z runs back from this housing's front face, y up. It joins a servo motor's stator to the rear bearing and encloses the brake; frame 80 square, corners open for M6 heads 31.8 from both mid-planes.

- Stator: spigot 71.96 × 4.3, O-ring 72 × 1.5, dowel 6 at (21, -35.4), 3 proud.
- Brake: 70 across at z 5.2; magnet, 68 across, seats at 44.5 with three M3 from behind, 60 circle, 90/210/330°; its pilot, 34.96 × 1.5, enters the bearing's seat and stops the bearing at z 46.
- Bearing 35 × 11, z 46 to 57: 152 N sideways, 222 N rearward into a retainer with three M3, 42.5 circle, same angles.
- M4 tie heads, 7 across, seat at z 46, (21.8, 36.5) and quarter turns, 2 kN.
- Rear face z 50: cover, M3 at (-21.8, 36.5) and quarter turns, reaching 12.6 deep; encoder carrier, bore 50.2, three M3, 60 circle, 30/150/270°.
- Brake socket on top: 6.4 tail at x 6.3, z 10.5; M2 at (0.1, 5.4) and (12.5, 15.6).

Splashed; must carry earth. 30,000 yearly.

Stator register and bearing seat must share one axis, so both are bored in one chucking; the seat is held to 0.03. The blank is die-cast A380. Four slides form the outside, which keeps the 50 mm long sides free of draft and in line with the stator.

The brake's room narrows from 71.6 by 0.8° a side. Behind the register that leaves 4.3 of wall at the flats and 3.4 at the corner recesses; round the O-ring's seat it is only 2.8 and 2.0. A 5.5 floor separates the brake from the encoder and takes the magnet's screws.

The bearing boss, 49.96 across, also centres the encoder carrier. It ends at z 56.7, 0.3 short of the bearing, so that the retainer always presses on the bearing's ring and never only on the boss. Tapered cored holes take metal out of the thick corners. The M2 holes are blind, so no water passes the socket's O-ring through them. Black paint covers the outside; fits, threads and tie-screw seats are masked to keep the earth path.

CAD program (CadQuery, mm):

```python
"""Brake housing, with its front face at z = 0 and the shaft's driving end toward -z.

Names that end in _z, and the second figure of brake_at, are distances behind the motor's mounting face, which lies 80 ahead of this front face.
"""

from math import cos, radians, sin, tan
import cadquery as cq

frame = 80
arm_half = 25.7
recess_r = 6.3
edge_r = 1
arm_draft = 1
tie_at = (21.8, 36.5)  # one tie screw; the pattern turns with the frame
lug_at = (-tie_at[0], tie_at[1])  # one cover screw, likewise
core_at, core_draft = (-21, 35.4), 1.5  # a cored hole in the castings, likewise
tie_hole = 4.5
m3, m3_hole = 3, 3.4
pitch = {2: 0.4, 3: 0.5, 4: 0.7}
lead_in = 0.5
slip = 0.04  # play of pilots and registers, off the shaft
housing_z = 80
cover_z = 130
seal_d = 72
seal_room_d, seal_width = 74.4, 2
rear_bearing, rear_bearing_z = (15, 35, 11, 21.4), 126
brake_at = (6.3, 90.5)
brake_screws = (12.4, 10.2)
socket_screw = (2, 5)
socket_thread, socket_drilled = 2.85, 3.5  # blind, so that no water passes the socket's O-ring
brake_tail_d = 6.5
screw_circle = 60
floor_z = 124.5
yoke_angles = (90, 210, 330)
housing_length = cover_z - housing_z
register_depth = 4.6
room_d, room_draft, floor_pad = 71.6, 0.8, (65, 0.5)
head_z, head_room = 126, 4.2
retainer_z = rear_bearing_z + rear_bearing[2]
boss_d, boss_z = 50, retainer_z - 0.3  # short of the bearing, so that the retainer springs on it however the lengths add up
retainer_circle = 42.5
dowel_hole, blind_thread = (6.2, 4), 7.5
housing_core, lug_core = (5.4, 24), (4.4, 8)  # cored from the front, and from the rear above the cover screws' threads
carrier_angles = (30, 150, 270)
half = frame / 2
recess_root = arm_half + (half - arm_half) * tan(radians(arm_draft))


def polar(d, angles):
    return [(d / 2 * cos(radians(a)), d / 2 * sin(radians(a))) for a in angles]


def four_times(*points):
    """The points, and their copies at each quarter turn."""
    return [(x * c - y * s, x * s + y * c) for c, s in ((1, 0), (0, 1), (-1, 0), (0, -1)) for x, y in points]


core_places = four_times(core_at)
dowel_at = core_places[2]


def top_plane(x, z, height=0):
    """A plane on the frame's top face: its x is the motor's, its y points to the shaft's end."""
    return cq.Plane(origin=(x, half + height, z), xDir=(1, 0, 0), normal=(0, 1, 0))


def turned(*points):
    """A body of revolution about z through (diameter, z)."""
    return cq.Workplane("XZ").polyline([(d / 2, z) for d, z in points]).close().revolve(360, (0, 0, 0), (0, 1, 0))


def placed(tool, points, z=0):
    """Copies of a tool at the points, at height z."""
    return cq.Workplane("XY", origin=(0, 0, z)).pushPoints(points).eachpoint(lambda loc: tool.val().moved(loc), True)


def drafted(d, length, angle):
    """The diameter at the far end of a face that narrows by its draft."""
    return d - 2 * length * tan(radians(angle))


def drilled_hole(d, depth):
    """Blind, with the drill's point; from z = 0 down."""
    return turned((0, 0), (d, 0), (d, -depth), (0, -depth - 0.3 * d))


def tapped_hole(d, depth):
    """Blind, drilled two pitches deeper than its thread; from z = 0 down."""
    core, drilled = d - pitch[d], depth + 2 * pitch[d]
    return turned((0, 0), (d, 0), (d, -depth), (core, -depth), (core, -drilled), (0, -drilled - 0.3 * core))


def frame_body(length):
    def outer(edge):
        return max(abs(edge.Center().x), abs(edge.Center().y)) > half - 0.01

    body = (
        cq.Workplane("XY")
        .polyline(four_times((half, arm_half), (recess_root, recess_root), (arm_half, half)))
        .close()
        .extrude(length)
    )
    body = body.edges("|Z").filter(lambda e: not outer(e)).fillet(recess_r)
    return body.edges("|Z").filter(outer).fillet(edge_r)


def corner_core(size):
    """A tapered hole from z = 0 down that takes the thickness out of a casting's corner."""
    d, depth = size
    return turned((0, 0), (d, 0), (drafted(d, depth, core_draft), -depth), (0, -depth))


brake_screw_at = [(-brake_screws[0] / 2, brake_screws[1] / 2), (brake_screws[0] / 2, -brake_screws[1] / 2)]


def head_recesses(top):
    """Room for the tie screws' heads at the rear corners; z = 0 is the housing's front face."""
    outline = cq.Sketch().rect(12, 12).vertices().fillet(head_room)
    # runs 1 past the rear face
    recess = cq.Workplane("XY").placeSketch(outline).extrude(top - head_z + housing_z + 1, taper=-2)
    return placed(recess, four_times((tie_at[0] - head_room + 6, tie_at[1] - head_room + 6)), head_z - housing_z)


def housing_room():
    """The brake's room, with a raised pad on its floor."""
    floor, (pad_d, pad_t) = floor_z - housing_z, floor_pad
    bottom = drafted(room_d, floor - pad_t, room_draft)
    return turned((0, 0), (room_d, 0), (bottom, floor - pad_t), (bottom - 4 * pad_t, floor + pad_t),
                  (pad_d + 2 * pad_t, floor + pad_t), (pad_d, floor), (0, floor))


end, seat_d = boss_z - housing_z, rear_bearing[1]
part = frame_body(housing_length).cut(head_recesses(housing_length))

# bearing boss, room, register with its O-ring seat, and holes
part = part.union(turned((0, housing_length), (boss_d - slip, housing_length), (boss_d - slip, end - lead_in),
                         (boss_d - 2 * lead_in, end), (0, end)))
part = part.cut(housing_room())
part = part.cut(turned((0, 0), (seal_room_d + 0.6, 0), (seal_room_d, lead_in), (seal_room_d, seal_width),
                       (seal_d, seal_width), (seal_d, register_depth), (seat_d, register_depth),
                       (seat_d, end - 0.3), (seat_d + 0.6, end), (0, end)))
part = part.cut(cq.Workplane("XY").pushPoints(four_times(tie_at)).circle(tie_hole / 2).extrude(housing_length))
part = part.cut(placed(drilled_hole(*dowel_hole).rotate((0, 0, 0), (1, 0, 0), 180), [dowel_at]))
part = part.cut(placed(corner_core(housing_core).rotate((0, 0, 0), (1, 0, 0), 180), core_places))

part = part.cut(placed(corner_core(lug_core), four_times(lug_at), housing_length))
part = part.cut(placed(tapped_hole(m3, blind_thread), four_times(lug_at), housing_length - lug_core[1]))
rear = cq.Workplane("XY", origin=(0, 0, housing_length))
part = part.cut(rear.pushPoints(polar(screw_circle, carrier_angles)).circle(m3 / 2).extrude(-blind_thread))
part = part.cut(rear.pushPoints(polar(screw_circle, yoke_angles)).circle(m3_hole / 2).extrude(-blind_thread))
part = part.cut(placed(tapped_hole(m3, blind_thread), polar(retainer_circle, yoke_angles), end))

brake_plane = top_plane(brake_at[0], brake_at[1] - housing_z)
part = part.cut(cq.Workplane(brake_plane).circle(brake_tail_d / 2).extrude(-10))
for d, depth in ((socket_screw[0], socket_thread), (socket_screw[0] - pitch[socket_screw[0]], socket_drilled)):
    part = part.cut(cq.Workplane(brake_plane).pushPoints(brake_screw_at).circle(d / 2).extrude(-depth))

result = part
```
